In a prosthetic wrist, the hand's neck tilts 15 degrees each way about an upright axis, z, and this part closes the yoke that holds it. Measured from the wrist's centre, it stands on the yoke's flat at z = 5.5 mm, which is 11 mm long in x and 27 mm in y and has four holes of 1.6 mm, 7.3 mm deep, at x = ±2.8 and y = ±11.2. The flat is open in the middle, where the neck's shoulder rubs on the part's underside. The neck's 10 mm journal, chamfered by 0.5 mm, rises through it to z = 9.6, and a 16 mm steel washer rubs on its outer face at z = 10 under 260 N. A push on the hand loads the journal with up to 340 N along x. Everything must stay inside a 38 mm bore about the x axis, in which the yoke also bends 15 degrees each way about y; 50 are needed a year, for dry indoor use.

The cap is a bearing, a friction face and a lid in one. At 50 a year I print it in sintered nylon, flat on the yoke's side.

It is a block of 11 x 27 mm, 5.5 mm high, with a round pad of 17 mm in the middle, because the washer is wider than the block. The pad is faced down to z = 10, so it is 4.5 mm thick. The washer bears between the 10.3 mm hole and its own 16 mm rim, on 118 mm², which gives 2.2 MPa. The journal's 340 N on 10 x 3.6 mm, its length without the chamfer, makes 9.4 MPa.

The ends keep their full height under the heads of four 2 x 12 tapping screws, which reach 6.5 mm into the yoke through 2.3 mm holes. The upper corners and the screw heads lie less than 18 mm from the x axis, inside the bore's 19 mm. With the yoke bent by 15 degrees, the heads come to 18.0 mm from the bore's axis and still clear it by 1 mm.

The model, in FreeCAD:

```python
"""Gimbal cap."""

import FreeCAD as App
import Part
from FreeCAD import Vector

GAP = 0.25  # the cut that faces the pad is so much wider than the pad
CLEAR = 2.3
NECK_TAIL = 5.5
RING_X = 5.5
RING_Y = 13.5
RING_Z = 11
RING_PAD = 17
TILT_D = 10
RING_SCREWS = [(x, y) for x in (-2.8, 2.8) for y in (-11.2, 11.2)]
TILT_FACE = 10


def disc(centre, d, z0, z1):
    return Part.makeCylinder(d / 2, z1 - z0, Vector(*centre, z0))


# Closes the yoke
cap = Part.makeBox(2 * RING_X, 2 * RING_Y, RING_Z - NECK_TAIL, Vector(-RING_X, -RING_Y, NECK_TAIL))
middle = (NECK_TAIL + RING_Z) / 2
cap = cap.makeFillet(1, [e for e in cap.Edges if abs(e.CenterOfMass.z - middle) < 0.001])
cap = cap.fuse(disc((0, 0), RING_PAD, NECK_TAIL, RING_Z)).removeSplitter()
cap = cap.cut(disc((0, 0), RING_PAD + GAP, TILT_FACE, RING_Z))
cap = cap.cut(disc((0, 0), TILT_D + 0.3, 0, RING_Z))
for p in RING_SCREWS:
    cap = cap.cut(disc(p, CLEAR, NECK_TAIL, RING_Z))

result = cap.removeSplitter()
Part.show(result)
```
